Each of two small motors in a robot's wrist drives a toothed belt, and needs a mount on which the belt can be tightened.

Take the motor's axis as datum, x along the belt. The motor is 60 mm square, with a 50 mm pilot and four M5 screws on a 70 mm circle that come from the motor's side. The aluminium ledge has four M5 threads on 38 mm in x by 84 mm, round a window 68 mm high. The motor must move 4 mm in all along x.

The ledge lies in a pocket. In one place the pocket has a flat wall 36 mm from the axis. In the other it ends in an arc of 61 mm radius, whose centre is 5 mm inward of the axis. The belt pulls with up to 160 N. We want the same plate in both places: 600 a year.

Moving the whole plate is the simplest way to tighten the belt. Four slots, 5.6 mm wide and 9.6 mm long, give the 4 mm of travel, and the ledge screws then clamp it. Friction under four M5 screws holds far more than 160 N.

The plate is 64 x 100 mm. With 2 mm of movement it still clears the flat wall by 2 mm. A plain rectangle would strike the rounded end, though: its corner would lie √(39² + 50²) = 63 mm from the arc's centre. The corners are therefore cut back to 26 mm from the middle, which brings them inside 60 mm.

A belt does not need a close fit, so the pilot hole is 50.3 mm and laser cut with the outline. S235 steel, 4.76 mm thick, gives the M5 motor threads about six turns. They are tapped in a jig, and the plate is zinc-plated.

CAD program (CadQuery, mm):

```python
"""Wrist motor plate."""

import cadquery as cq

MOTOR_PILOT, MOTOR_PCD, MOTOR_SCREW = 50, 70, 5
SLIDE_T, SLIDE_SCREWS, SLIDE_TRAVEL = 4.76, (38, 84), 4

SLIDE_OUTLINE = [(-32, -34), (-26, -50), (26, -50), (32, -34), (32, 34), (26, 50), (-26, 50), (-32, 34)]
SLIDE_SLOT = cq.Sketch().rect(5.6 + SLIDE_TRAVEL, 5.6).vertices().fillet(2.79)

blank = (
    cq.Workplane("XY")
    .polyline(SLIDE_OUTLINE)
    .close()
    .extrude(SLIDE_T)
    .edges("|Z")
    .edges(">Y or <Y")
    .fillet(5)
    .edges("|Z")
    .edges(">X or <X")
    .fillet(4)
)

result = (
    blank.faces(">Z")
    .workplane(origin=(0, 0, SLIDE_T))
    .circle((MOTOR_PILOT + 0.3) / 2)
    .cutThruAll()
    # slots for the slide screws
    .rarray(*SLIDE_SCREWS, 2, 2)
    .placeSketch(SLIDE_SLOT)
    .cutThruAll()
    # motor screws
    .polarArray(MOTOR_PCD / 2, 45, 360, 4)
    .circle(MOTOR_SCREW / 2)
    .cutThruAll()
)
```
